- Lines a load port's painted deck around the opening for the dock drive, where a sheet hood comes down on it. The hood's thin edges must not mark the paint.
- Datums: the deck's upper face, the port's centreline and the front face of the upright behind.
- Deck opening: 144 mm wide, from the upright to 312 mm before it, front corners R5.
- Hood: two side walls of 1 mm sheet, 216 mm apart outside, reaching from 1 to 90 mm before the upright. Their lower edges end 1 mm above the deck.
- The stage, 247 mm wide, slides over the part. Its underside is 5 mm above the deck.
- The deck's own screws, with flush heads 6.7 mm across, lie 160 mm to each side and must stay free.
- The deck is 3 mm thick and lies on a 12 mm aluminium base plate. The part's screws pass through the deck into this plate's ribs, which lie 135 to 170 mm to each side.
- It carries no load beyond the hood's edges. Clean room, wiped with isopropanol.
- Quantity: 300 a year.

Bare stainless 304 has no coating that the hood's edges could chip, and it stands up to isopropanol. The part is flat, so it is laser-cut from 1 mm sheet and its edges are ground.

- **Thickness, 1 mm:** it fills the height between the deck and the hood's walls, and leaves 4 mm under the stage.
- **Shape:** a U that follows the deck's opening. Each leg is 78.5 mm wide, so the hood's walls land well inside it. A 15 mm strip across the front keeps the legs in one piece.
- **Width, 301 mm:** the outer edges stop 6 mm short of the heads of the deck's own screws.
- **Rear edge:** it ends 0.5 mm before the upright, so the sheet drops in without scraping.
- **Screws:** six M3 button heads, 145.5 mm to each side. They lie 22 mm outside the stage's flanks, where a key reaches them with the stage in place.

The model, in FreeCAD:

```python
"""Deck plate. z = 0 is the deck's underside, 3 mm below its upper face; y = 0 lies 2 mm behind the upright's front, and -y points away from the upright."""

import FreeCAD as App
import Part
from FreeCAD import Vector

CLEAR = {2.5: 2.9, 3: 3.4, 4: 4.5, 5: 5.5, 6: 6.6, 8: 9}


def both(half, middle=0):
    return (middle - half, middle + half)


def row(pitch, count, middle=0):
    return tuple(middle + pitch * (k - (count - 1) / 2) for k in range(count))


FACE = -2  # the upright's front
SKIN_T = 1
DECK_T = 3
DECK_GAP_X, DECK_GAP_Y = 72, -314  # opening under the stage
DECK_PLATE_W, DECK_PLATE_Y = 301, -329
DECK_PLATE_SCREWS = [Vector(x, y, 0) for x in both(145.5) for y in row(150, 3, -165)]

plate = Part.makeBox(DECK_PLATE_W, FACE - 0.5 - DECK_PLATE_Y, SKIN_T, Vector(-DECK_PLATE_W / 2, DECK_PLATE_Y, DECK_T))

gap = Part.makeBox(2 * DECK_GAP_X, 10 - DECK_GAP_Y, SKIN_T, Vector(-DECK_GAP_X, DECK_GAP_Y, DECK_T))
corners = [e for e in gap.Edges if e.BoundBox.ZLength > SKIN_T / 2]
gap = gap.makeFillet(5, corners)

holes = [Part.makeCylinder(CLEAR[3] / 2, DECK_T + SKIN_T, p) for p in DECK_PLATE_SCREWS]

result = plate.cut(gap).cut(Part.makeCompound(holes))
Part.show(result)
```
